Under each fork tip of a pallet truck, a pair of arms swings the load rollers down as the fork rises. Design one arm; we use 1200 a year.

Datum: the pivot axis, arm level, roller end toward the tip.
- Pivot: welded to a round hub, 34 mm outside.
- Roller end: 130 mm ahead, a bush of 18 mm outside and 12 mm length.
- Push rod pin: 16 mm, placed 16 mm behind and 31 mm above the pivot.

The arm swings from 5° up to 41° down at its roller end. The fork's deck is 53 mm above the pivot. With the fork lowered, the floor is 32 mm below it. Sideways there are 13 mm between the rod's eye and the fork's pivot boss.

Each arm takes 2.7 kN upward at the rollers and 12 kN from the rod. Floors are dry concrete.

The arm is a bell crank in a very low space, so a flat plate suits it. I cut it by laser from 12 mm S355, which fits the 13 mm side room and welds to the hub.

The outline is drawn taut round three circles. The one at the pivot has a radius of 23 mm and stays 9 mm off the floor. The ear has a radius of 14 mm. At the top of its swing it reaches 34.9 + 14 = 48.9 mm above the pivot, 4 mm under the deck. The roller end has a radius of 19 mm.

Just ahead of the pivot the arm is about 60 mm deep and bends at 2700 x 107 / 7300 = 40 MPa. The rod's pin bears with 12,000 / (16 x 12) = 63 MPa.

The hub's hole is 34.4 mm, for easy fitting. The pin hole and the bush seat are reamed with both arms in line after welding, so that the pair's holes line up.

CAD program (CadQuery, mm):

```python
"""Carrier arm."""

from math import acos, atan2, cos, degrees, hypot, radians, sin
import cadquery as cq

LEAD = 0.5  # lead-in of bores
CARRIER_L = 130
CARRIER_T = 12
CARRIER_HUB_D = 34
EAR = (16, 31)  # rod pin on the carrier, with the arm along -x; ear and rod eye pass 4 mm under the deck
ROD_EYE_D = 28
ROD_PIN_D = 16
TRUNNION_D = 16


def turn(point, angle, about=(0, 0)):
    """A point turned by an angle about the origin, then moved to a place."""
    c, s = cos(radians(angle)), sin(radians(angle))
    return about[0] + point[0] * c - point[1] * s, about[1] + point[0] * s + point[1] * c


def tangent(first, second):
    """Ends of the outer tangent from one circle (x, y, radius) to the next, going anticlockwise."""
    (x0, y0, r0), (x1, y1, r1) = first, second
    angle = degrees(atan2(y1 - y0, x1 - x0) - acos((r0 - r1) / hypot(x1 - x0, y1 - y0)))
    return turn((r0, 0), angle, (x0, y0)), turn((r1, 0), angle, (x1, y1))


def belt(*circles):
    """An outline drawn taut round circles (x, y, radius), listed anticlockwise."""
    runs = [tangent(a, b) for a, b in zip(circles, circles[1:] + circles[:1])]
    flat = cq.Workplane("XY").moveTo(*runs[0][0])
    for (_, b), (c, _) in zip(runs, runs[1:] + runs[:1]):
        flat = flat.lineTo(*b).tangentArcPoint(c, relative=False)
    return flat.close()


arm = (
    belt((0, 0, 23), (*EAR, ROD_EYE_D / 2), (-CARRIER_L, 0, 19))
    .pushPoints([(0, 0)])
    .circle((CARRIER_HUB_D + 0.4) / 2)
    .pushPoints([EAR])
    .circle(ROD_PIN_D / 2)
    .pushPoints([(-CARRIER_L, 0)])
    .circle((TRUNNION_D + 2) / 2)
    .extrude(CARRIER_T)
)

# lead-in at both ends of the two pin bores
result = (
    arm.edges("%CIRCLE")
    .filter(lambda e: e.radius() < TRUNNION_D / 2 + 2)
    .chamfer(LEAD)
)
```
